In a gesture hand, small gearmotors move the finger knuckles by push rods. This crank joins motor and rod, with a spring between them; eighty a year.

Heights are along the motor's axis, from its face.

- Below: a driver with two curved blades, 0.8 mm thick, at 4.35 mm radius and up to 4 mm high. They squeeze a coil spring, 2.5 × 4.9 mm, which lies across the crank 3.6 mm from the axis at height 2.7. The crank may turn 15° against the driver each way, then must stop on the blades.
- Its steel boss, 2.97 mm thick, ends at 4 mm. Under 2.9 mm, a clutch and a wave washer need room: 6 mm in diameter up to 1.56 mm, and 4.4 mm from there on. The washer presses the crank on the board. The driver's plate, 10 mm across, ends at 1.2 mm.
- Above: a circuit board at 8.6 mm, with a 1.55 mm hole for a 1.5 mm journal pin. The hole may be slightly off the motor's axis.
- Rod: ball centre 6 mm from the axis at height 5.7; its stud seats 1.9 mm lower, with a 2 × 2.4 mm shank. It pulls with 14 N, at worst 34 N. On the crank nearer the knuckle, the finger's other rod, up to 2.6 mm thick, passes over the rim opposite the stud at about the same height.
- A sensor on the board reads a flat strip that turns with the crank, about 1 mm away from it.

The crank holds a spring, carries a ball stud and runs on steel without oil. Sintered PA12 does all three, and the pockets need no tool access. It is printed with its axis upright; the bearing bore and the holes for journal pin and stud are then sized.

The body is a disc 11.4 mm across, from 1.6 to 3.8 mm. The spring's pocket reaches out to 5.5 mm, which would leave under 0.2 mm of wall, so a lobe of 6.3 mm radius thickens the rim there. Two curved slots take the blades, and their ends are the 15° stops.

On the boss the crank bears only from 2.9 to 4 mm. So short a land lets it lean a little and follow the pin's hole in the board.

A 4.4 mm boss round the stud's hole takes the rod's pull. On the opposite side a drum of 4.6 mm radius rises to 6.8 mm and carries the sensor's strip. A slim nose goes on to the board at 8.6 mm and keeps the strip at its height.

The part in OpenSCAD (millimetres):

```openscad
// Knuckle crank. The wave washer holds its nose on the board, and with it the drum's shaded strip at one distance from the sensor.

$fn = 180;

EPS = 0.01;
PIN = 1.5;
UNDER = 0.01;  // bores are printed with stock and then machined; they are drawn with only this much of it
PIN_HOLE = 4.0;  // depth of the journal pin's hole
PLAY = 0.2;  // between faces that pass each other
PANEL_T = 3.0;
BOARD_T = 1.6;
BOARD_BACK = PANEL_T + BOARD_T;
MOTOR_Y = 13.2;  // the motor's face, measured like BOARD_BACK from the outside of the palm; the crank itself is drawn with this face at z = 0
SHANK_L = 2.4;
SHANK_LEAD = 0.2;
STUD_HOLE = 2.05;  // the studs are bedded in epoxy
STUD_BOSS = 4.4;
CRANK_R = 6.0;
COIL_D = 2.5;
COIL_L = 4.9;
LARGE_SHAFT_L = 4.0;
HUB_T = 1.0;
HUB_BOSS = 3.0;
BLADE_T = 0.8;
BLADE_ARC = 30;
BLADE_PLAY = 0.3;
DISC_T = 2.2;
DISC_R = 5.7;
LOBE_R = 6.3;
LOBE_ARC = 80;
DISC_SPRING = 3.6;
DISC_SWING = 15;
HUB_TOP = PLAY + HUB_T;
DISC_TOP = 1.6;
DISC_END = DISC_TOP + DISC_T;
COIL_Z = 2.7;
HUB_BORE_END = 4.8;
HUB_LAND = 2.9;  // a disc bears on the clutch cone's boss only from here up, so that it can lean to its journal
BLADE_R = norm([DISC_SPRING, COIL_L / 2]);  // the blades bear on the middle of the spring's ends
BLADE_START = asin((COIL_L + BLADE_T) / 2 / BLADE_R);
BOSS_D = 4.6;
NOSE_D = 3.6;
DRUM_R = 4.6;
DRUM_END = 6.8;
DRUM_ARC = 144;
CONE_SPRING = [6.0, 3.2, 0.3, 0.45, 0.36];
CONE_COLLAR_D = 4.4;
CONE_COLLAR_Z = HUB_TOP + CONE_SPRING[4];
CLUTCH_ROOM = 0.3;  // round a palm drive's clutch, in its printed disc

nose = MOTOR_Y - BOARD_BACK;


module slab(x0, x1, y0, y1, z0, z1) {
    translate([x0, y0, z0])
        cube([x1 - x0, y1 - y0, z1 - z0]);
}

module round_y(d, y0, y1, x = 0, z = 0) {
    translate([x, y1, z])
        rotate([90, 0, 0])
            cylinder(d = d, h = y1 - y0);
}

module round_z(d, z0, z1, x = 0, y = 0) {
    translate([x, y, z0])
        cylinder(d = d, h = z1 - z0);
}

// A hole for a drill or reamer of size d, with a lead-in chamfer at its mouth; it runs up from z = 0.
module bore(d, depth, lead) {
    r = (d - UNDER) / 2;
    rotate_extrude()
        polygon([
            [0, -EPS], [r + lead, -EPS], [r + lead, 0],
            [r, lead], [r, depth], [0, depth]
        ]);
}

// The outline of the hub's two blades, which start at the ends of the spring; or of their slots.
module blades(width, swing = 0) {
    steps = 48;
    start = 180 - BLADE_START + swing;
    arc = BLADE_ARC + 2 * swing;
    for (s = [1, -1]) {
        polygon([
            for (i = [0 : steps])
                let (a = s * (start - arc * i / steps))
                (BLADE_R + width / 2) * [cos(a), sin(a)],
            for (i = [steps : -1 : 0])
                let (a = s * (start - arc * i / steps))
                (BLADE_R - width / 2) * [cos(a), sin(a)]
        ]);
        for (a = [start, start - arc])
            rotate(s * a)
                translate([BLADE_R, 0])
                    circle(d = width);
    }
}

// The spring's pocket, the slots whose ends stop the hub's blades, room for the clutch and the wave washer, the bore that runs on the cone's boss, and that of the journal pin.
module disc_cuts() {
    pocket = COIL_D + PLAY;
    hull() {
        round_y(pocket, -COIL_L / 2, COIL_L / 2, -DISC_SPRING, COIL_Z);
        slab(-DISC_SPRING - pocket / 2, -DISC_SPRING + pocket / 2, -COIL_L / 2, COIL_L / 2, 0, COIL_Z);
    }
    linear_extrude(LARGE_SHAFT_L + PLAY)
        blades(BLADE_T + BLADE_PLAY, DISC_SWING - BLADE_PLAY / 2 / BLADE_R * 180 / PI);
    round_z(CONE_SPRING[0] + 2 * CLUTCH_ROOM, DISC_TOP - EPS, CONE_COLLAR_Z + CLUTCH_ROOM);
    round_z(CONE_COLLAR_D + 2 * CLUTCH_ROOM, DISC_TOP - EPS, HUB_LAND);
    slab(-DISC_SPRING, 0, -CONE_COLLAR_D / 2 + CLUTCH_ROOM, CONE_COLLAR_D / 2 - CLUTCH_ROOM, DISC_TOP - EPS, HUB_LAND);  // it opens into the spring's pocket
    translate([0, 0, HUB_LAND])
        bore(HUB_BOSS, HUB_BORE_END - HUB_LAND, PLAY - 0.05);
    translate([0, 0, nose])
        rotate([180, 0, 0])
            bore(PIN, PIN_HOLE, PLAY);
}

// A sector of the drum and its rim, centred on -x.
module drum(r, rim, arc) {
    rotate([0, 0, 180 - arc / 2])
        rotate_extrude(angle = arc)
            polygon([
                [1, DISC_TOP], [r, DISC_TOP], [r, rim],
                [DRUM_R, DISC_END + 1.6], [DRUM_R, DRUM_END], [1, DRUM_END]
            ]);
}

difference() {
    union() {
        round_z(2 * DISC_R, DISC_TOP, DISC_END);
        round_z(STUD_BOSS, DISC_END - SHANK_L, DISC_END, CRANK_R);
        // the rim slopes to the drum, under the other rod
        drum(DISC_R, LARGE_SHAFT_L + PLAY, DRUM_ARC);
        drum(LOBE_R, DISC_END, LOBE_ARC);
        round_z(BOSS_D, DISC_TOP, DRUM_END);
        round_z(NOSE_D, DISC_TOP, nose);
    }
    disc_cuts();
    translate([CRANK_R, 0, DISC_END])
        rotate([180, 0, 0])
            bore(STUD_HOLE, SHANK_L + EPS, SHANK_LEAD);
}
```
